Between a syringe's plunger and the rack that drives it, a desk pump needs a joint that pushes and pulls without lost motion and lets the plunger drop in from above. The datum is the rack's front end at its sole, which slides level with the floor: the rack's foot is 14.4 mm wide and 3 mm high under a 10 mm neck, with an M3 thread 4.4 mm up; the plunger's thumb disc is 21 mm across and 1.5 mm thick, its axis 12 mm up, on a stem 12 mm wide. The plunger needs 8.3 N in use, a stalled drive gives 65 N, and a rib on the floor, 2 mm high and 21 mm wide, must catch the part's front at the end of the stroke; the yearly need is five.

The disc drops into a slot 1.9 mm wide, open at the top, and a notch in the front wall passes the stem. The slot's 0.4 mm of play would be lost at each reversal. So a rubber pad, sunk 1.4 mm into the back wall, presses the disc against the front wall with about 25 N, three times the working force.

That load never goes away, so I choose PETG, which bends further than PLA before it cracks. The front wall is 2 mm thick. Printed upright and solid, it bends sideways within its layers, and the slot is open to the print bed and needs no support.

One countersunk M3 screw holds the part to the rack, its head flush in the 3.2 mm back wall. The notch runs down far enough to pass screw and driver. Two keys beside the rack's foot limit its turning on that screw, but their 0.2 mm of play a side still allows 2.7°, and a lower corner touches the floor at 0.9°. So the screw is tightened with the rack's sole on a flat plate and a 0.2 mm shim under the part's full width, which sets it level. Its underside clears the floor by 0.2 mm, so the rib catches the front wall.

CAD program (OpenSCAD, mm):

```openscad
// Plunger coupling. Its back lies on the rack's end at x = 0; the thumb disc drops into the slot from above.

$fn = 96;

PLAY = 0.2;  // a side, between printed faces and what slides or lies in them
LEAD_IN = 0.4;
M3_CLEAR = 3.4;
M3_SINK = 6.72;
BASE_T = 6;
SOLE_T = 10;
BED_T = 6;
SOLE_TOP = BASE_T + SOLE_T;
DECK = SOLE_TOP + BED_T;
PUMP_FACE = 10;
PUSHER_Z = DECK;  // the rack runs greased on its sole, where the mesh presses it
DOVETAIL = 2.2;
PUSHER_SCREW_Z = DECK + 4.4;
RAIL_H = 5;
SYRINGE_Z = DECK + 12;
THUMB_D = 21;
THUMB_T = 1.5;
NECK_W = 12;
COUPLING_BACK = 3.2;
COUPLING_WALL = 2;
COUPLING_KEY = 2;
COUPLING_TOP = DECK + 19;
THUMB_PLAY = 0.4;
// a rubber pad holds the disc against the front wall with about 25 N, three times the push
PAD_D = 8;
PAD_H = 2.2;
PAD_SQUEEZE = 0.4;
PAD_Z = SYRINGE_Z + 1;
PAD_RECESS = PAD_H - PAD_SQUEEZE - THUMB_PLAY;
CORNER_R = 1.5;
eps = 0.01;

// A box between the given faces.
module block(xs, ys, zs) {
    translate([min(xs), min(ys), min(zs)])
        cube([max(xs) - min(xs), max(ys) - min(ys), max(zs) - min(zs)]);
}

function about(middle, size) = [middle - size / 2, middle + size / 2];

slot = [-COUPLING_BACK - THUMB_T - THUMB_PLAY, -COUPLING_BACK];
inside = THUMB_D + 2 * PLAY;
height = [PLAY, COUPLING_TOP - PUSHER_Z];
axis = SYRINGE_Z - PUSHER_Z;

module body() {
    depth = COUPLING_WALL - slot[0];
    width = inside + 2 * COUPLING_WALL;
    translate([-depth, -width / 2, height[0]])
        linear_extrude(height[1] - height[0])
            offset(r = CORNER_R) offset(delta = -CORNER_R)
                square([depth, width]);
}

module thumb_slot() {
    block(slot, about(0, inside), [height[0] - eps, height[1] + eps]);
    // Lead-in around the mouth
    grow = LEAD_IN + eps;
    hull() {
        block(slot, about(0, inside), [height[1] - LEAD_IN, height[1]]);
        block([slot[0] - grow, slot[1] + grow], about(0, inside + 2 * grow),
              [height[1] + eps, height[1] + 2 * eps]);
    }
}

// Notch for the plunger's neck, deep enough to pass the screw
module neck_notch() {
    translate([slot[0] - COUPLING_WALL - eps, 0, axis])
        rotate([90, 0, 90])
            linear_extrude(COUPLING_WALL + 2 * eps)
                polygon([
                    [-NECK_W / 2 - 0.5, height[1]],
                    [-NECK_W / 2 - 0.5, -5],
                    [-3.5, -axis],
                    [3.5, -axis],
                    [NECK_W / 2 + 0.5, -5],
                    [NECK_W / 2 + 0.5, height[1]]
                ]);
}

module screw_hole() {
    translate([slot[1], 0, PUSHER_SCREW_Z - PUSHER_Z])
        rotate([0, 90, 0])
            translate([0, 0, -eps]) {
                cylinder(d = M3_CLEAR, h = COUPLING_BACK + 2 * eps);
                cylinder(r1 = M3_SINK / 2 + eps, r2 = 0, h = M3_SINK / 2 + eps);
            }
}

module pad_recess() {
    translate([slot[1] - eps, 0, PAD_Z - PUSHER_Z])
        rotate([0, 90, 0])
            cylinder(r = PAD_D / 2 + PLAY, h = PAD_RECESS + eps);
}

module coupling() {
    difference() {
        body();
        thumb_slot();
        neck_notch();
        screw_hole();
        pad_recess();
    }
    // Two keys beside the rack's foot limit its turning on the screw.
    foot = PUMP_FACE / 2 + DOVETAIL + PLAY;
    for (side = [-1, 1])
        block([-eps, COUPLING_KEY], [side * foot, side * (foot + COUPLING_WALL)], [PLAY, RAIL_H]);
}

coupling();
```
